- Supports the free runs of a narrow toothed belt between two pulleys of a robot's flipper, where a stair edge would push the belt in.
- Datum: the root pulley's axis and the inner arm's outer face.
- Pulleys: 118 mm over their rims, at x 0 and x 250. The second moves up to 1.5 mm either way for tension, on an arc that also takes it up to 0.7 mm toward -y.
- Belt: 5 to 30 mm from the arm. Its tooth tips run at y ±53.9 and its back at y ±59.4.
- Outer plate: 33 mm from the arm. The belt should not be pushed against it.
- Three 14 mm posts join arm and plate at (78, ±24) and (174, 0).
- Load: 250 N on one run, sliding at up to 0.38 m/s.
- Wet, gritty, no lubrication.
- 40 a year.

The belt's teeth slide on this piece whenever a stair edge bears between the pulleys, without grease and in water. HDPE slides well, takes up no water to speak of and mills quickly, so I cut the guide from 35 mm sheet.

The body is 126 mm long and 107 mm high, which puts its running faces 0.4 mm inside the tooth tips: close support, but no drag on a free belt. Only at the ends of the tension travel does the +y run come 0.7 × 180 / 250 = 0.5 mm closer near the second pulley, and touch by 0.1 mm. The guide has 0.25 mm of play on its posts and gives way, so the belt then bears no more than the guide's own weight. At 32.6 mm thick it has 0.2 mm to arm and plate. The three posts pass through 14.5 mm holes and hold it, so it needs no screws.

On the plate side a 2 mm lip rises to 118 mm and stops a belt that is pushed sideways.

A 64 × 84 mm window removes 40 % of the area. The bar left above it is 11.5 mm deep. With 250 N at mid-span it sees 4,000 / 718 = 5.6 MPa, well within HDPE's strength.

CAD program (FreeCAD, mm):

```python
"""Belt guide. z 0 is its face toward the arm, 0.2 mm off the arm's outer face; z runs toward the plate."""

import FreeCAD as App
import Part
from FreeCAD import Vector

RIM_D = 118
FLIPPER_LENGTH = 250
FLIPPER_POST_D, FLIPPER_POSTS = 14, [(78, 24), (78, -24), (174, 0)]
GUIDE_L = 126
GUIDE_H = 107
GUIDE_T = 32.6
GUIDE_WINDOW = (64, 84, 10)
GUIDE_LIP_T = 2


def panel(width, length, radius, z, thickness, x=0, y=0):
    box = Part.makeBox(width, length, thickness, Vector(x - width / 2, y - length / 2, z))
    corners = [e for e in box.Edges if abs(e.tangentAt(e.FirstParameter).z) > 0.9]
    return box.makeFillet(radius, corners)


guide = panel(GUIDE_L, GUIDE_H, 8, 0, GUIDE_T, FLIPPER_LENGTH / 2)
lip = panel(GUIDE_L, RIM_D, 8, GUIDE_T - GUIDE_LIP_T, GUIDE_LIP_T, FLIPPER_LENGTH / 2)
guide = guide.fuse(lip).removeSplitter()
guide = guide.cut(panel(*GUIDE_WINDOW, 0, GUIDE_T, FLIPPER_LENGTH / 2))
for x, y in FLIPPER_POSTS:
    guide = guide.cut(Part.makeCylinder((FLIPPER_POST_D + 0.5) / 2, GUIDE_T + 2, Vector(x, y, -1)))

result = guide.removeSplitter()
Part.show(result)
```
